- This piece is the root of a robot hand. It plugs into a socket on the arm and carries the palm's flat plate.
- Datum: the centre of the socket's rim; up is toward the fingers, front is the palm's side.
- Socket: 38 mm bore. A cable connector fills its bottom from 14.5 mm below the rim.
- Socket holes: five, for radial M3 screws, 4.5 mm below the rim, at 60°, 120°, 180°, 240° and 300° from the front. Four are used; one, hidden by a camera on the left or the right, stays empty.
- Palm plate: 3 mm thick, its front face 10 mm behind the axis, starting 3.3 mm above the rim. Two M3 screws pass through it 10 mm above the rim, 7 mm either side of centre.
- A 2 mm lead runs from the socket into the hand and must not chafe.
- Load: 5 N m in any direction, doubled in quick stops.
- The hand is taken off and refitted often.
- 100 a year.

The plug needs a true cylinder below and a flat tang above. I turn it from 6061, mill two flats and drill it in a jig.

The cylinder is 37.96 mm across and reaches 12 mm into the socket, which leaves 2.5 mm above the connector. Its 6 mm wall is threaded right through, so each M3 has ample thread for repeated use. A 42 mm collar, 3 mm thick, stops on the rim.

The collar also closes the socket. An 8 mm hole in it, 4 mm in front of the axis, takes a standard grommet for the lead.

The tang is 8 mm thick and 11 mm high, with its rear face against the palm plate. Its middle stands over the cylinder's 26 mm hollow, so I count only the ends, which stand on the wall, less what the dowels' holes take from them: at 10 N m they bend at about 10,000 / 64 = 160 MPa, under 60% of the yield strength of 6061-T6. The two screws work harder: the plate pries over the tang's top, 4 mm away, so each sees 10,000 / 4 / 2 = 1,250 N. That is below an M3's usual preload of some 2,000 N, but they need thread locker and proper tightening.

Sideways the screws alone fall short: with a friction of 0.2 their grip resists only 2 x 2,000 x 0.2 x 7 = 5,600 N mm of the 10,000, and in a quick stop the plate would slip round on the tang as far as its screw holes allow. So two hardened dowels, 2.5 x 8 mm, hold it 6 mm above the rim and 9 mm either side of centre; each bears 10,000 / 18 = 560 N. They are pressed 5 mm into the tang and reach through the plate's 3 mm. I ask the plate's designer for two 2.53 mm holes to match, reamed in the same jig.

The model, in CadQuery:

```python
"""Wrist plug. The socket's rim is at z = 22; +Z is toward the fingers, +X toward the palm's side."""

import cadquery as cq

LEAD_IN = 0.4
SLIP = 0.02
GROMMET_R = 4
ADAPTER_H = 22
PLUG_R = 19
PLUG_Z = 10
PLUG_SCREW_Z = 17.5
COLLAR_R, COLLAR_H, TANG_R, TANG_T, TANG_TOP = 21, 3, 16, 8, 36
PLATE_X = -10
TANG_SCREWS = ((-7, 32), (7, 32))  # y, z
TANG_DOWELS = ((-9, 28), (9, 28))  # y, z; they keep the plate from slipping round
PIN_TIGHT = 2.48  # press fit for a 2.5 mm dowel

PLUG_SCREW_ANGLES = (60, 120, 240, 300)
KNOB_ANGLE = 180
WRIST_WAY_X = 4
SCREW_D = 3

top = ADAPTER_H + COLLAR_H
bore_r = PLUG_R - 6
plug_r = PLUG_R - SLIP

wrist_plug_profile = [
    (0, ADAPTER_H),
    (bore_r, ADAPTER_H),
    (bore_r, PLUG_Z + LEAD_IN),
    (bore_r + LEAD_IN, PLUG_Z),
    (plug_r - 0.8, PLUG_Z),
    (plug_r, PLUG_Z + 0.8),
    (plug_r, ADAPTER_H),
    (COLLAR_R - 0.2, ADAPTER_H),
    (COLLAR_R, ADAPTER_H + 0.2),
    (COLLAR_R, top - 0.3),
    (COLLAR_R - 0.3, top),
    (TANG_R, top),
    (TANG_R, TANG_TOP - LEAD_IN),
    (TANG_R - LEAD_IN, TANG_TOP),
    (0, TANG_TOP),
]
part = cq.Workplane("XZ").polyline(wrist_plug_profile).close().revolve(360, (0, 0, 0), (0, 1, 0))

# The tang's two flats
part = part.cut(
    cq.Workplane("XY", origin=(0, 0, top))
    .pushPoints([(PLATE_X - 20, 0), (PLATE_X + TANG_T + 20, 0)])
    .rect(40, 40)
    .extrude(20)
)

# Radial screws through the plug's wall
plug_screw = cq.Workplane("YZ", origin=(0, 0, PLUG_SCREW_Z)).circle(SCREW_D / 2).extrude(PLUG_R + 1)
for angle in (*PLUG_SCREW_ANGLES, KNOB_ANGLE):
    part = part.cut(plug_screw.rotate((0, 0, 0), (0, 0, 1), angle))

# Screws and dowels through the tang
tang_face = cq.Workplane("YZ", origin=(PLATE_X, 0, 0))
part = part.cut(tang_face.pushPoints(TANG_SCREWS).circle(SCREW_D / 2).extrude(TANG_T))
part = part.cut(tang_face.pushPoints(TANG_DOWELS).circle(PIN_TIGHT / 2).extrude(TANG_T))

# Way for the wires
part = part.cut(cq.Workplane("XY", origin=(WRIST_WAY_X, 0, ADAPTER_H)).circle(GROMMET_R).extrude(COLLAR_H))

result = part
```
